A drone's battery box hangs under the hub on a frame of square bars. This is its long side wall, which closes the box and braces the frame. Datum: the middle of the frame's side; y along the box, z up.

- Two upright posts, 8 mm square, at y = ±116.5, with M3 threads at z = -56, 0 and 56.
- Two level rails, 8 mm square, at z = ±75.25, with M3 threads at y = -96, 0 and 96.
- The wall closes the space between the end walls (inner faces at y = ±120.5), the hub plate (z = 79.25) and the underside of the floor (z = -80.75).
- Load: battery and payload hang from the lower rails, and only this wall holds its lower rail up. At full thrust that takes about 170 N.
- Sheet, screws and labour must be cheap, and weight low.
- Dust, drizzle; 400 a year.

The panel carries the load from the lower rail up to the upper one, which is little for it. The three lower screws take all 170 N, so each presses with 57 N on a 3 x 1.5 mm bearing area, or 13 MPa. What matters is low weight, low cost and a flat sheet that braces the bars.

Phenolic laminate of 1.5 mm does that at about 80 g. Aluminium sheet would weigh more even at 1 mm, about 104 g, and carbon sheet would cost more.

The outline is a plain rectangle of 241 x 160 mm, which fills the space between end walls, hub plate and floor. It is routed in one pass with the holes, so 400 a year need no tool. The corners are rounded to 2 mm.

Twelve 3.4 mm holes match the threads, six on the posts and six on the rails. They lie at least 4 mm from the edge, over the middle of each bar. Fixed on all four sides, the sheet keeps the frame square.

The model, in build123d:

```python
"""Box side, drawn flat: x runs along the box (the brief's y), y points up (its z), and the face at z = 0 lies on the bars."""

from build123d import *

CLEAR = {2.5: 2.9, 3: 3.4, 4: 4.5, 5: 5.5}  # clearance holes
BOX_L = 244
BOX_H = 160
PANEL_T = 1.5
FLOOR_T = 1.5
PANEL_R = 2
INNER_L = BOX_L - 2 * PANEL_T
BAR = 8  # rails and posts
BAR_Y = (INNER_L - BAR) / 2
BOX_POST_LENGTH = BOX_H - FLOOR_T
RAIL_Z = (BOX_POST_LENGTH - BAR) / 2
RAIL_SIDE_HOLES = (-96, 0, 96)
POST_SIDE_HOLES = (-56, 0, 56)
SIDE_SCREWS = [(y, z) for y in RAIL_SIDE_HOLES for z in (-RAIL_Z, RAIL_Z)] + [(y, z) for y in (-BAR_Y, BAR_Y) for z in POST_SIDE_HOLES]
width = INNER_L
height = BOX_H
thickness = PANEL_T
holes = SIDE_SCREWS
middle = -FLOOR_T / 2

with BuildPart() as sheet:
    with BuildSketch():
        with Locations((0, middle)):
            RectangleRounded(width, height, PANEL_R)
        with Locations(*holes):
            Circle(CLEAR[3] / 2, mode=Mode.SUBTRACT)
    extrude(amount=thickness)

result = sheet.part
```
